Design the pressure body of a small air cylinder, 45 mm between its end faces. Datum: bore axis and front face, seen from the front, ports up (+Y). A piston with a 25 mm seal, 25.8 mm across in its groove, enters from the front and runs in it. A magnet in the piston must work switches outside.

At each end a cover's spigot, 24.95 mm across and 2.5 long, enters the bore. An O-ring 24 x 1 sits on a 24.4 mm diameter at its root, against the cover's face. M4 screws at (-16, 5.3) and (16, -5.3) reach in 7.5 mm at the front and 9.5 at the rear. Customers' M5 screws or M4 bolts pass at (±13, ±13).

The covers are 40 mm square, 39.6 over the faces, with R7 corners. Each face needs a switch slot, 3.7 mm anticlockwise of its middle: mouth 5.35, chamber 6.85 x 3.65. Test pressure is 15 bar. 3,000 a year.

The slots, bore and bolt holes all run the full length, so one extrusion die gives them together. 6063-T6 extrudes well and lets the magnet's field through. The bore is then finished by machining, honing and hard anodising for the seal.

Each slot is 5 mm deep, which leaves 2.3 mm of wall to the bore. Both ends of the bore open in a 30° cone, 1.4 mm deep and 26.6 mm wide. It clears the 25.8 mm seal on entry and wedges the O-ring against the cover. The wall beside a slot drops to 1.5 mm there, and 15 bar gives 1.5 × 13.3 / 1.5 = 13 MPa, which is low for this alloy. Beyond the cone the bore still centres the spigot.

The M4 holes are tapped 11 mm and drilled 13 mm deep, so the longer screw reach of 9.5 mm doesn't bottom. The bolt holes are 5.5 mm, clear of M5 screws that run past a cover.

CAD program (FreeCAD, mm):

```python
"""Barrel."""

from math import radians, tan

import FreeCAD as App
import Part
from FreeCAD import Vector

BORE = 25
STROKE = 30
DEAD_L = 39                     # ISO 21287 body length at no stroke
BODY_L = DEAD_L + STROKE
FRONT_T = 13
REAR_T = 11
BARREL_L = BODY_L - FRONT_T - REAR_T
LEAD = 0.3                      # lead-in chamfers
CONE = 30                       # degrees, lead-ins that a seal passes
DRILL_POINT = 140               # degrees
SQUARE = 40                     # over the round corners
FLATS = 39.6                    # over the four faces
MOUNT_PITCH = 26                # ISO 21287, 25 bore
CORNER_R = (SQUARE - MOUNT_PITCH) / 2
FLUTE_AT = 12.5                 # a fine flute parts each corner from the face
FLUTE_R, FLUTE_DEPTH = 0.7, 0.15
SLOT_AT = -3.7
SLOT_DEPTH = 5
SLOT_R = 0.4
T_MOUTH = 5.35                  # between the barrel's lips
T_W, T_H = 6.85, 3.65           # chamber behind the lips
MOUNT_CLEAR = 5.5               # along the barrel
MOUNT_HOLES = [(sx * MOUNT_PITCH / 2, sy * MOUNT_PITCH / 2) for sx, sy in ((-1, 1), (1, -1), (1, 1), (-1, -1))]
SCREW_X, SCREW_Y = -16, 5.3
SCREW_HOLES = [(SCREW_X, SCREW_Y), (-SCREW_X, -SCREW_Y)]
SCREW_D, SCREW_PITCH = 4, 0.7
SCREW_THREAD_L, SCREW_DEPTH = 11, 13    # tapped and drilled in the barrel
BORE_LEAD = 1.4
BORE_MOUTH_D = BORE + 2 * BORE_LEAD * tan(radians(CONE))        # 0.8 wider than the piston seal in its groove


def bar(w, h, x, y, r=0):
    """Bar along the barrel, centred on x and upwards from y, with its long edges rounded to r."""
    box = Part.makeBox(w, h, BARREL_L, Vector(x - w / 2, y, -BARREL_L))
    if r:
        box = box.makeFillet(r, [e for e in box.Edges if e.BoundBox.ZLength > BARREL_L / 2])
    return box


def rod(d, x, y):
    """Round bar along the barrel."""
    return Part.makeCylinder(d / 2, BARREL_L, Vector(x, y, -BARREL_L))


def outline():
    """The extrusion: round corners, fluted faces and four slots with lips."""
    flute_y = FLATS / 2 - FLUTE_DEPTH + FLUTE_R
    slot_y = FLATS / 2 - SLOT_DEPTH
    side = bar(2 * FLUTE_AT, SQUARE - FLATS, 0, FLATS / 2).multiFuse([
        rod(2 * FLUTE_R, -FLUTE_AT, flute_y),
        rod(2 * FLUTE_R, FLUTE_AT, flute_y),
        bar(T_W, T_H, SLOT_AT, slot_y, SLOT_R),
        bar(T_MOUTH, 2 * SLOT_DEPTH, SLOT_AT, slot_y),
    ]).removeSplitter()
    section = bar(SQUARE, SQUARE, 0, -SQUARE / 2, CORNER_R)
    for angle in (0, 90, 180, 270):
        section = section.cut(side.rotated(Vector(0, 0, 0), Vector(0, 0, 1), angle))
    return section


def point_length(d):
    return d / 2 / tan(radians(DRILL_POINT / 2))


def drilling(d, depth, thread, thread_l):
    """What a drill, and after it a countersink and a tap, take from a face at z = 0."""
    points = [(0, 0), (thread + 2 * LEAD, 0), (thread, -LEAD), (thread, -thread_l), (d, -thread_l),
              (d, -depth), (0, -depth - point_length(d)), (0, 0)]
    half_section = Part.Face(Part.makePolygon([Vector(diameter / 2, 0, z) for diameter, z in points]))
    return half_section.revolve(Vector(0, 0, 0), Vector(0, 0, 1), 360)


part = outline().cut(rod(BORE, 0, 0))
for x, y in MOUNT_HOLES:
    part = part.cut(rod(MOUNT_CLEAR, x, y))

for z, way in ((0, -1), (-BARREL_L, 1)):
    part = part.cut(Part.makeCone(BORE_MOUTH_D / 2, BORE / 2, BORE_LEAD, Vector(0, 0, z), Vector(0, 0, way)))
    for x, y in SCREW_HOLES:
        hole = drilling(SCREW_D - SCREW_PITCH, SCREW_DEPTH, SCREW_D, SCREW_THREAD_L)
        hole.Placement = App.Placement(Vector(x, y, z), App.Rotation(Vector(1, 0, 0), 180 if way > 0 else 0))
        part = part.cut(hole)

result = part.removeSplitter()
Part.show(result)
```
